Two terminals at 800 V need an earthed guard that comes off only with a tool.

Datum: the centre of the terminal block's front lower edge, on a steel floor; mm, y to the rear.

- Block 170.6 wide, 90 long, 25 high, with M4 threads in its right face at y = 30 and 65, height 12.5.
- Bolt heads at x = ±38, y = 32, up to height 40 with cable lugs fitted.
- A cable clamp, 169 wide, stands on the block from y = 70 to 90, up to height 46.5. It closes the rear; gaps around it at most 4.
- A panel stands at y = −1.
- M4 threads in the floor at x = −94.5, y = 30 and 80. The floor ends at y = 114.
- The floor is slit along x = 0 against induced currents. The guard must earth on the left only and not bridge the slit.
- It is fitted from above.
- 60 a year.

The guard must touch the floor on one side and stay off it on the other, which makes it an unequal hood. It is laser-cut from 1.5 mm stainless sheet and bent on a brake, with 1.5 mm inside radii. Stainless needs no paint, so the earth contact stays bare metal.

The hood is 174 mm wide, 50 mm high and 124 mm long. Inside it clears the block by 0.2 mm a side and the clamp by 1 mm a side and 2 mm above. The roof is 8.5 mm above the bolt heads with lugs fitted.

The left leg turns out into a flange 14 mm wide and 104 mm long, screwed to the floor; this is the earth contact. The right leg stops 4 mm above the floor and is screwed to the insulating block, so the slit stays open. All four holes are 4.5 mm, for M4.

The model, in build123d:

```python
"""Terminal cover."""

from build123d import *

CLEAR = {4: 4.5, 6: 6.6, 8: 9, 10: 11}  # ISO 273 medium
COVER_W, COVER_L, COVER_H, COVER_T, COVER_R = 174, 124, 50, 1.5, 1.5
FLANGE_W, FLANGE_L, COVER_LIFT = 14, 104, 4
COVER_IN = COVER_W - 2 * COVER_T
BLOCK_T = 25
FLANGE_SCREWS = [(-COVER_W / 2 - 7.5, y) for y in (30, 80)]
COVER_SCREWS, COVER_SCREW_Z = (30, 65), BLOCK_T / 2

with BuildPart() as cover:
    with BuildSketch(Plane.XZ):
        RectangleRounded(COVER_W, 2 * COVER_H, COVER_R + COVER_T)
        RectangleRounded(COVER_IN, 2 * (COVER_H - COVER_T), COVER_R, mode=Mode.SUBTRACT)
    extrude(amount=-COVER_L)
    split(bisect_by=Plane.XY.offset(COVER_LIFT))
    with BuildSketch(Plane.XZ.offset(-COVER_L / 2)) as flange:
        with Locations((-COVER_IN / 2, 0)):
            Rectangle(FLANGE_W + COVER_T, COVER_T, align=(Align.MAX, Align.MIN))
            Rectangle(COVER_T, COVER_LIFT, align=(Align.MAX, Align.MIN))
        fillet(flange.vertices().group_by(Axis.Y)[1].sort_by(Axis.X)[-1], COVER_R)
        fillet(flange.vertices().group_by(Axis.Y)[0].sort_by(Axis.X)[-1], COVER_R + COVER_T)
    extrude(amount=FLANGE_L / 2, both=True)
    with Locations([(x, y, COVER_T) for x, y in FLANGE_SCREWS]):
        Hole(CLEAR[4] / 2, COVER_T)
    with Locations([Location((COVER_W / 2, y, COVER_SCREW_Z), (0, 90, 0)) for y in COVER_SCREWS]):
        Hole(CLEAR[4] / 2, COVER_T)

result = cover.part
```
